A panel aerial, 72 mm wide, 334 mm high and 0.75 kg, has to be held flat behind a 30 mm square slotted post on a mine rover, and this part joins the two, twelve times a year. Taking the post's centre line and the aerial's lower end as zero, the aerial has two M5 threads, 10 mm deep, at ±26.5 mm and 31 mm up, while the post's slot takes M5 nuts at any height on its centre line up to the post's top, 64 mm up, where a light bar lies on it and stands 4 mm out behind. The aerial's back must lie flush on the part, shocks reach 5 g in any direction, and roof water drips on it.

The aerial's threads lie outside the post's width and the post's slot lies behind the aerial, so each needs screws from its own side. A flat plate, 72 x 58 mm, allows both. Two M5 screws, 36 mm apart, hold it to the post. Their heads are countersunk on the aerial's side, so the aerial lies flat over them. Two more go through 5.5 mm holes from the post's side into the aerial, and their 9.5 mm heads pass the post by 6.75 mm.

The countersinks are about 3 mm deep, so 5 mm of plate leaves nearly 2 mm under the heads. It also holds the aerial 1 mm clear of the light bar, and the plate's top ends 4 mm below the bar. The height matters because both aerial screws are at one level. At 5 g the aerial tips with 37 N x 136 mm = 5 N m, and the plate bears on it 29 mm above and below the screws. Each screw then takes about 105 N. It is laser-cut 5052, tumbled and powder coated.

CAD program (build123d, mm):

```python
"""Aerial plate. x = 0 is the post's centre line; y is the height above the ground, with the aerial's lower end at y = 628.
The aerial lies on the face at z = 0, and the post on the other."""

from build123d import *

AERIAL = (29, 72, 334)
AERIAL_PLATE_Z, AERIAL_PLATE_T, AERIAL_SCREW_Y = (630, 688), 5, 26.5
CLEAR = {2.5: 2.9, 3: 3.4, 4: 4.5, 5: 5.5, 6: 6.6, 8: 9, 10: 11}
SCREWS = {"Cap": ("ISO4762 M", {2.5: (4.5, 2.5, 2), 3: (5.5, 3, 2.5), 4: (7, 4, 3), 5: (8.5, 5, 4), 6: (10, 6, 5), 8: (13, 8, 6), 10: (16, 10, 8)}),
          "Button": ("ISO7380 M", {4: (7.6, 2.2, 2.5), 5: (9.5, 2.75, 3), 6: (10.5, 3.3, 4), 8: (14, 4.4, 5), 10: (17.5, 5.5, 6)}),
          "Sunk": ("ISO10642 M", {3: (6.72, 1.86, 2), 4: (8.96, 2.48, 2.5), 5: (11.2, 3.1, 3), 6: (13.44, 3.72, 4), 8: (17.92, 4.96, 5)}),
          "Tapping": ("TAPPING ", {4.8: (9.1, 4, 3)})}
SUNK_BY = 0.3
DOWN = (Align.CENTER, Align.CENTER, Align.MAX)
FLIP = Rot(180, 0, 0)


def flat(points, z=0):
    return [Pos(x, y, z) for x, y in points]


def drill(places, d, depth, above=0):
    """Holes that go down from each place."""
    with Locations(*[place * Pos(0, 0, above) for place in places]):
        Cylinder(d / 2, depth + above, align=DOWN, mode=Mode.SUBTRACT)


def countersink(places, thread, depth):
    mouth = SCREWS["Sunk"][1][thread][0] / 2 + SUNK_BY
    drill(places, CLEAR[thread], depth)
    with Locations(*[place * Pos(0, 0, 0.5) * Rot(0, 0, 45) for place in places]):
        Cone(1, mouth + 0.5, mouth - 0.5, align=DOWN, mode=Mode.SUBTRACT)


AERIAL_SCREWS = [(side * AERIAL_SCREW_Y, sum(AERIAL_PLATE_Z) / 2) for side in (1, -1)]
AERIAL_PLATE_SCREWS = [(0, AERIAL_PLATE_Z[0] + 11), (0, AERIAL_PLATE_Z[1] - 11)]


def make_mast_plate(width, zs, t, screws):
    with BuildPart() as plate:
        with BuildSketch():
            with Locations((0, sum(zs) / 2)):
                RectangleRounded(width, zs[1] - zs[0], 3)
        extrude(amount=t)
        drill(flat(screws, t), CLEAR[5], t)
    return plate.part


with BuildPart() as plate:
    add(make_mast_plate(AERIAL[1], AERIAL_PLATE_Z, AERIAL_PLATE_T, AERIAL_SCREWS))
    countersink([place * FLIP for place in flat(AERIAL_PLATE_SCREWS)], 5, AERIAL_PLATE_T)

result = plate.part
```
